Each track of a 53.8 kg crawler hangs on two M10 bolts through the side of its box. There the box has a folded aluminium channel, web upright, only 2 mm thick. The part wanted backs up that web at one bolt and leads the bolt's bending into the channel's flanges.

From the bolt's axis:

- the flanges' inner faces are 47 mm below and 77 mm above, with 2 mm inside bend radii;
- a rivet's tail, 6 mm across, stands 32 mm to one side and 38 mm below;
- from 52 mm above the bolt upward, a cable duct lies 6.2 mm off the web.

Worst case: the crawler is carried by a handle on the outside of each track, which pulls up with 275 N, 176 mm out from the web. That is 275 × 0.176 / 2 = 24.2 N m on each bolt, about a horizontal axis along the web. The whole weight on one track, 80 mm out, makes 21 N m.

The box is dry inside. Volume: 800 a year.

The bolt tries to rock the web, so I want a stiff upright strip that reaches almost from flange to flange. It is laser-cut from 5 mm 5052-H32 plate, the channel's own kind of alloy, which welds well. Short TIG seams near its ends hold it to the web, so that neither end can lift. They must stay there: weld heat at the hole would bring the yield down to about 90 MPa.

The strip is 118 mm high: 44 below the bolt and 74 above, so each end stops 1 mm short of the bend radius and lies flat. It is 50 wide, which passes the rivet's tail by 4 mm. At 5 mm thick it stays 1.2 mm clear of the duct.

Bending is worst at the hole, on the longer side: 24.2 × 74 / 118 = 15.2 N m. The section left beside the 10.5 hole is 39.5 × 5² / 6 = 165 mm³, so the stress is 92 MPa against a yield of about 190. The same width of bare 2 mm web would see 580 MPa and fail.

Corners are rounded by 5 mm.

The model, in CadQuery:

```python
"""Frame rib."""

import cadquery as cq


def both(*values):
    return sorted({s * v for v in values for s in (-1, 1)})


CLEAR = {2.5: 2.9, 3: 3.4, 4: 4.5, 5: 5.5, 6: 6.6, 8: 8.4, 10: 10.5}
LID_Z = 178
PANEL = 3
BOX_Z = 40
FLOOR_Z = BOX_Z + PANEL
WALL_TOP = LID_Z - PANEL  # the lid seats on the walls and laps their edges
GASKET_T = 6
GASKET_SQUEEZE = 2
FRAME_RIB = (50, 118, 5)
LEDGE_Z = WALL_TOP - GASKET_T + GASKET_SQUEEZE
FRAME_Z = (LEDGE_Z + FLOOR_Z) / 2
TRACK_BOLTS = [(x, 92) for x in both(117)]


result = (
    cq.Workplane("XY")
    .center(0, FRAME_Z - TRACK_BOLTS[0][1])
    .rect(*FRAME_RIB[:2])
    .extrude(FRAME_RIB[2])
    .edges("|Z")
    .fillet(5)
    .faces(">Z")
    .workplane(origin=(0, 0, 0))
    .hole(CLEAR[10])
)
```
